- Job: pass the torque of a small gearmotor, 0.3 N m at 3.3 rpm, to a wheel that drives a medical exerciser.
- Wheel: 75 teeth, module 0.6, pressure angle 20°, profile shift -0.3, on an axis 27 mm from the motor's. Ratio 5:1.
- Datum: the motor's mounting face. The wheel's teeth lie from 6.3 to 10.3 mm.
- Motor shaft: 3 mm in diameter and 15 mm long, with a flat on its last 8 mm.
- The heads of the motor's screws reach up to 5.0 mm and lie close round the shaft.
- A sintered bronze bush of 6 mm bore, on the motor's axis from 18.1 to 22.1 mm, is there to share the tooth load.
- The gears run dry of dirt but for days on end.
- Quantity: 200 a year.

A ratio of 5:1 to 75 teeth means 15. That few would be undercut at standard proportions, so the teeth are shifted by +0.3, which matches the wheel's -0.3 and keeps the 27 mm centres.

The tooth force is 0.3 N m / 4.5 mm = 67 N. Over the wheel's 4 mm, with a form factor of about 0.3, that bends the teeth with some 93 MPa, which stainless 303 carries. The teeth are 5.8 mm long, from 5.5 to 11.3, so they overlap the wheel at both sides and clear the screw heads.

A 7.8 mm hub follows, just below the teeth's root, so the hob can run out over it. Its M2.5 set screw meets the shaft's flat at 13.4 mm. Beyond it a 5.96 mm journal runs through the bush, so the motor's bearings don't take the tooth load alone. The blank is turned, then hobbed.

The model, in CadQuery:

```python
"""Pinion. Z = 0 is its rear face, the teeth's end toward the motor, 5.5 mm from the motor's mounting face; Z points away from the motor."""

from math import acos, cos, degrees, pi, radians, sin, tan
import cadquery as cq

RUN = 0.04  # running clearance, taken off the shaft
FRONT_PLATE_DEPTH = 11
MODULE = 0.6
PINION_TEETH = 15
SHIFT = 0.3
BACKLASH = 0.03
PINION_T = 5.8
PINION_HUB_D = 7.8
PINION_HUB_L = 4.2
PINION_DEPTH = 27.6
PINION_L = PINION_DEPTH - FRONT_PLATE_DEPTH  # with the journal, which ends flush with the bush; both depths count toward the motor, whose mounting face lies at 33.08
MOTOR_SHAFT_D = 3
SHAFT_D = 6


def polar(r, angle):
    return r * cos(radians(angle)), r * sin(radians(angle))


def tip_d(teeth, shift):
    return MODULE * (teeth + 2 + 2 * shift)


def gear_outline(teeth, shift):
    """Involute teeth, 20 degrees, with a gap on the X axis."""
    pitch, pressure = MODULE * teeth / 2, radians(20)
    base, tip = pitch * cos(pressure), tip_d(teeth, shift) / 2
    root = tip - 2.25 * MODULE
    half = (pi * MODULE / 2 + 2 * shift * MODULE * tan(pressure) - BACKLASH) / (2 * pitch) + tan(pressure) - pressure

    def flank(r, middle, side):
        roll = acos(min(base / r, 1))
        return polar(r, middle + side * degrees(half - tan(roll) + roll))

    outline = cq.Workplane("XY")
    for k in range(teeth):
        middle = 360 / teeth * (k + 0.5)
        start = flank(root, middle, -1)
        outline = outline.lineTo(*start) if k else outline.moveTo(*start)
        outline = (
            outline
            .threePointArc(flank((root + tip) / 2, middle, -1), flank(tip, middle, -1))
            .threePointArc(polar(tip, middle), flank(tip, middle, 1))
            .threePointArc(flank((root + tip) / 2, middle, 1), flank(root, middle, 1))
        )
    return outline.close()


def pinion_hub():
    """Hub and journal, from the pinion's rear face."""
    journal = cq.Workplane("XY").circle((SHAFT_D - RUN) / 2).extrude(PINION_L).faces(">Z").edges().chamfer(0.4)
    return cq.Workplane("XY").circle(PINION_HUB_D / 2).extrude(PINION_T + PINION_HUB_L).union(journal)


bore = cq.Workplane("XY").circle(MOTOR_SHAFT_D / 2).extrude(PINION_L)
set_screw = cq.Workplane("YZ", origin=(0, 0, PINION_T + PINION_HUB_L / 2)).circle(2.5 / 2).extrude(PINION_HUB_D)  # M2.5

pinion = (
    gear_outline(PINION_TEETH, SHIFT)
    .extrude(PINION_T)
    .union(pinion_hub())
    .cut(bore)
    .cut(set_screw)
)

result = pinion
```
